A forearm brace carries a robotic arm, and its padded cuff is too wide at the wrist end. Design the piece that takes up the slack there. The cuff's soft inner surface has a flat bottom 6 mm wide, then bends of 39 mm radius up to upright walls 84 mm apart, which rise 31 mm above the bends. The wrist is about 65 mm wide. Measured forward from the arm's swing axis, the piece may lie between 40 and 100 mm. Forward of 60 mm the cuff's edge slopes and rounds down, and leaves only 16 mm of upright wall at 94 mm. The swing motor can twist the cuff with 6.0 N m, which presses about 40 N sideways on the wrist. It touches skin or a sleeve, gets sweaty and should come out for washing or for another wearer. Two are needed a year.

The cuff is 84 mm wide and the wrist 65 mm, so each side has 9.5 mm to fill. An 8 mm foam sheet leaves 68 mm, enough to slip the arm in before the strap is drawn shut.

I cut it flat with a knife and bend it into the cuff. Foam this soft needs no forming, and one sheet pads the bottom and both sides without a seam under the wrist. The blank is 50 mm long and 144 mm round the arm. Its ends reach 14 mm up the straight walls, so the pad backs the sides of the wrist, where the 40 N arrives, and stays below the point where the cuff turns inward.

The front corners are rounded to 24 mm and the rear ones to 12 mm, so no sharp corner can lift when the arm slides in. The outer face is plain, for hook-and-loop tape.

CAD program (CadQuery, mm):

```python
"""Wrist pad. x = 0 is the arm's swing axis and forward is -x; z = 0 is the underside, which lies on the cuff's flat bottom."""

import math
import cadquery as cq

PLATFORM_Y = 50
SHELL_T = 2
WRAP_T = 2
LINING_T = 4
WRIST_PAD_T = 8
FOREARM_R = 45
FOREARM_FLAT = PLATFORM_Y - SHELL_T - FOREARM_R
WRIST_R = FOREARM_R - WRAP_T - LINING_T - WRIST_PAD_T  # the pad narrows the cuff from 84 to 68
WRIST_SIDE = 30
WRIST_OUTLINE = [(-94, 72, 24), (-44, 72, 12)]


def on_section(w, lift=0):
    """y and z at girth w, lift outward from the middle of the sheet."""
    radius = WRIST_R + WRIST_PAD_T / 2
    centre_z = WRIST_R + WRIST_PAD_T
    bend = math.radians(90) * radius
    left = abs(w) - FOREARM_FLAT
    if left <= 0:
        y, z = abs(w), centre_z - radius - lift
    elif left <= bend:
        a = left / radius
        y, z = FOREARM_FLAT + (radius + lift) * math.sin(a), centre_z - (radius + lift) * math.cos(a)
    else:
        y, z = FOREARM_FLAT + radius + lift, centre_z + left - bend
    return (math.copysign(y, w), z)


def band(x, length):
    """Sheet bent to the section on each side, from x on."""
    inner = FOREARM_FLAT + WRIST_R
    outer = inner + WRIST_PAD_T
    bend_z = WRIST_R + WRIST_PAD_T
    top = bend_z + WRIST_SIDE
    return (
        cq.Workplane("YZ")
        .workplane(offset=x)
        .moveTo(-outer, top)
        .lineTo(-outer, bend_z)
        .tangentArcPoint((-FOREARM_FLAT, 0), relative=False)
        .lineTo(FOREARM_FLAT, 0)
        .tangentArcPoint((outer, bend_z), relative=False)
        .lineTo(outer, top)
        .lineTo(inner, top)
        .lineTo(inner, bend_z)
        .tangentArcPoint((FOREARM_FLAT, WRIST_PAD_T), relative=False)
        .lineTo(-FOREARM_FLAT, WRIST_PAD_T)
        .tangentArcPoint((-inner, bend_z), relative=False)
        .lineTo(-inner, top)
        .close()
        .extrude(length)
    )


def cuff_blank(outline):
    """The flat outline, the same to both sides."""
    (start, w, start_r), (end, _, end_r) = outline
    return (
        cq.Sketch()
        .push([((start + end) / 2, 0)])
        .rect(end - start, 2 * w)
        .reset()
        .vertices("<X")
        .fillet(start_r)
        .reset()
        .vertices(">X")
        .fillet(end_r)
        .reset()
    )


def rolled(outline, thickness):
    """A blank rolled to the section, its edge square to the sheet."""
    rim = cuff_blank(outline).wires().val().positions([k / 240 for k in range(240)])
    edges = [
        cq.Edge.makeSpline(
            [cq.Vector(p.x, *on_section(p.y, lift)) for p in rim],
            periodic=True,
            parameters=list(range(241)),
        )
        for lift in (-thickness, thickness)
    ]
    start, end = outline[0][0], outline[-1][0]
    pieces = band(start - 5, end - start + 10).val().split(cq.Face.makeRuledSurface(*edges))
    return min(pieces.Solids(), key=lambda solid: solid.BoundingBox().xlen)


result = cq.Workplane(obj=rolled(WRIST_OUTLINE, WRIST_PAD_T))
```
